Each leg of a walking toy is swung by a crank on the end of a 3 mm steel shaft, with a throw of 3 mm. Take the shaft's end as datum and outward as positive: the gear frame's face is at -15.4 mm, the trunk's wall fills -1.5 to 0 with a 6.7 mm hole round the shaft, and the leg has a greased plastic slot 4.4 mm wide from +2.9 to +7.7. The shaft has a flat 1 mm from its axis over the last 6.5 mm; the flats at its two ends face opposite ways, and the two throws must be half a turn apart. A slip clutch limits the torque to 95 N mm, at about 62 turns a minute. A forced leg must not bend the shaft. 120,000 a year.

Disc, hub and pin are one acetal moulding, because the pin slides in a plastic slot and acetal wears well there.

- **Pin:** 4 mm across and 4.9 long, ending 0.6 mm short of the slot's floor. In mid swing the clutch limits its load to 95/3 = 32 N. Even with all of that at its tip, the root sees 32 × 4.9/6.28 = 25 MPa. Legs forced at full swing: to be tested.
- **Seat:** the last 6 mm of shaft are gripped with 0.07 mm of interference. A moulded flat, with a ramp before it, sets the angle. As the shaft's flats are opposed, one shape serves both ends.
- **Hub:** 6.2 mm across, so it has 0.25 mm all round in the trunk's hole. A forced leg brings it against the wall before the shaft bends far. It ends 0.3 mm from the gear frame, which limits side play.
- **Disc:** 10.4 mm across and 1.8 thick, just covering the pin's foot.

CAD program (CadQuery, mm):

```python
"""Crank. Origin in the disc's inner face, 0.4 mm outward of the shaft's end; z points outward, and the pin stands on +x.

CRANK_X, FRAME_X and LEG_X are measured from the middle of the shaft.
"""

import math
import cadquery as cq

WALL = 1.5
PIN_DRAFT = 0.55  # on bosses, ribs and core pins
PLAY = 0.2
GRIP = 0.07
THROW = 3
LEG_X = 45.7
LEG_THICK = 8.5
CRANK_PIN, CRANK_DISC, CRANK_HUB, CRANK_THICK, CRANK_X, CRANK_SEAT, CRANK_FLAT = 4, 10.4, 6.2, 1.8, 45.4, 6, 1
SHAFT_D = 3
CRANKSHAFT_LONG = 90
FRAME_X = 29.6


def tan(degrees):
    return math.tan(math.radians(degrees))


def turned(points):
    """A round solid about the z axis, from its (radius, z) profile."""
    return cq.Workplane("XZ").polyline(points).close().revolve(360, (0, 0), (0, 1))


hub = CRANK_X - FRAME_X - 0.3
body = turned([
    (0, CRANK_THICK),
    (CRANK_DISC / 2, CRANK_THICK),
    (CRANK_DISC / 2, 0),
    (CRANK_HUB / 2, 0),
    (CRANK_HUB / 2 - hub * tan(PIN_DRAFT), -hub),
    (0, -hub),
])
pin = (
    cq.Workplane("XY", origin=(THROW, 0, CRANK_THICK))
    .circle(CRANK_PIN / 2)
    .extrude(LEG_X + LEG_THICK - WALL - 0.6 - CRANK_X - CRANK_THICK)
    .faces(">Z").edges().chamfer(0.3)
)

floor = CRANKSHAFT_LONG / 2 - CRANK_X
flat, mouth = CRANK_FLAT - GRIP / 2, floor - CRANK_SEAT

# a drafted bore with a 45 degree lead-in, then the seat
bore_r, lead = (SHAFT_D + PLAY) / 2, 0.3
lead_deep = lead / (1 - tan(PIN_DRAFT))
seat_r = (SHAFT_D - GRIP) / 2
bore = turned([
    (0, -hub),
    (bore_r + lead, -hub),
    (bore_r + lead - lead_deep, -hub + lead_deep),
    (bore_r - (hub + mouth) * tan(PIN_DRAFT), mouth),
    (seat_r, mouth),
    (seat_r, floor),
    (0, floor),
])

# the seat has a flat on the pin's side, with a ramp before it
key = (
    cq.Workplane("XZ")
    .polyline([(flat, floor), (flat, mouth + 0.8), (SHAFT_D / 2, mouth), (SHAFT_D / 2, floor)])
    .close()
    .extrude(SHAFT_D / 2, both=True)
)

result = body.union(pin).cut(bore).union(key)
```
